Each track of a small mower runs on steel wheels, and this part carries one wheel between two fixed cheeks. Dimensions are symmetrical about the wheel's middle.

- Two 6203 bearings (17 x 40 x 12 mm) sit in the wheel, with their inner faces 26 mm apart.
- A spacer, 24 mm across and 8.7 mm long, is pressed on outside each bearing.
- The cheeks are 4 mm steel, 68 mm apart inside, each with an 11 mm hole.
- The wheel, bearings and spacers must drop in between the cheeks as one unit, and come out again for repair.
- Once fitted, the inner rings must be clamped and not turn.
- Worst load: 4.2 kN on the wheel, when the machine drops off a kerb.
- Yearly need: 3,200.

To drop in sideways the axle can't project into the cheeks, so it ends between them and takes an M10 screw from each side. It is turned from C45 bar and zinc-plated.

A 22 mm collar, 26 mm long, sets the bearings apart. The journals are 16.98 mm, so the rings slide on and only the spacers are a press fit. Over the spacers the stack measures 67.4 mm, which leaves 0.3 mm a side for fitting. The axle is shorter still, 66.8 mm. The screws therefore draw the cheeks onto the spacers and clamp the inner rings, not the axle's ends.

The kerb load puts 2.1 kN on each end, 17 mm from the bearing's middle, or 36 N m. Through the journal, hollowed by its M10 thread, that is 84 MPa, well within C45. The thread is 19 mm deep.

CAD program (build123d, mm):

```python
"""Axle."""

import math
from build123d import *

HIGH = (Align.CENTER, Align.CENTER, Align.MAX)
BRACKET = 4
WHEEL_W = 56
WHEEL_LIP = 3
BEARING_BORE = 17
BEARING_W = 12
AXLE_COLLAR = 22
AXLE_TAP = 19
BEAM_W = 76
STACK_PLAY = 0.3  # a side, for the wheel to go in; the screws draw the open cheeks onto it
AXLE_SPAN = BEAM_W - 2 * (BRACKET + STACK_PLAY)


def upward(edges):
    face = Face(Wire(edges))
    return face if face.normal_at().Z > 0 else -face


def rounded(*corners):
    """A polygon whose corners (x, y, radius) are rounded."""
    points, runs = [Vector(c[0], c[1]) for c in corners], []
    for k, corner in enumerate(corners):
        here, r = points[k], corner[2] if len(corner) > 2 else 0
        a, b = (points[k - 1] - here).normalized(), (points[(k + 1) % len(points)] - here).normalized()
        half = math.radians(a.get_angle(b)) / 2
        reach = r / math.tan(half)
        runs.append((here + a * reach, here + (a + b).normalized() * (r / math.sin(half) - r) if r else None, here + b * reach))
    edges = []
    for (start, middle, end), following in zip(runs, runs[1:] + runs[:1]):
        if middle is not None:
            edges.append(Edge.make_three_point_arc(start, middle, end))
        if (following[0] - end).length > 1e-6:
            edges.append(Edge.make_line(end, following[0]))
    return upward(edges)


def turned(profile):
    """A solid of revolution about z from (radius, z) points."""
    with BuildPart() as part:
        with BuildSketch(Plane.XZ):
            add(rounded(*profile))
        revolve(axis=Axis.Z)
    return part.part


SEAT_Z = WHEEL_W / 2 - WHEEL_LIP - BEARING_W
AXLE_END = AXLE_SPAN / 2 - 0.3  # short of the cheeks, so that the screws clamp the inner rings
JOURNAL_R = BEARING_BORE / 2 - 0.01  # the inner rings slide on
AXLE_OUTSIDE = [(JOURNAL_R - 0.8, AXLE_END), (JOURNAL_R, AXLE_END - 0.8), (JOURNAL_R, SEAT_Z), (AXLE_COLLAR / 2, SEAT_Z)]


def mirrored(half):
    return half + [(r, -z) for r, z in half[::-1]]


with BuildPart() as axle:
    add(turned([(0, AXLE_END), *mirrored(AXLE_OUTSIDE), (0, -AXLE_END)]))
    with Locations(Plane.XY.offset(AXLE_END), Plane(origin=(0, 0, -AXLE_END), z_dir=(0, 0, -1))):
        Cylinder(5, AXLE_TAP, align=HIGH, mode=Mode.SUBTRACT)
        Cylinder(4.25, AXLE_TAP + 4, align=HIGH, mode=Mode.SUBTRACT)

result = axle.part
```
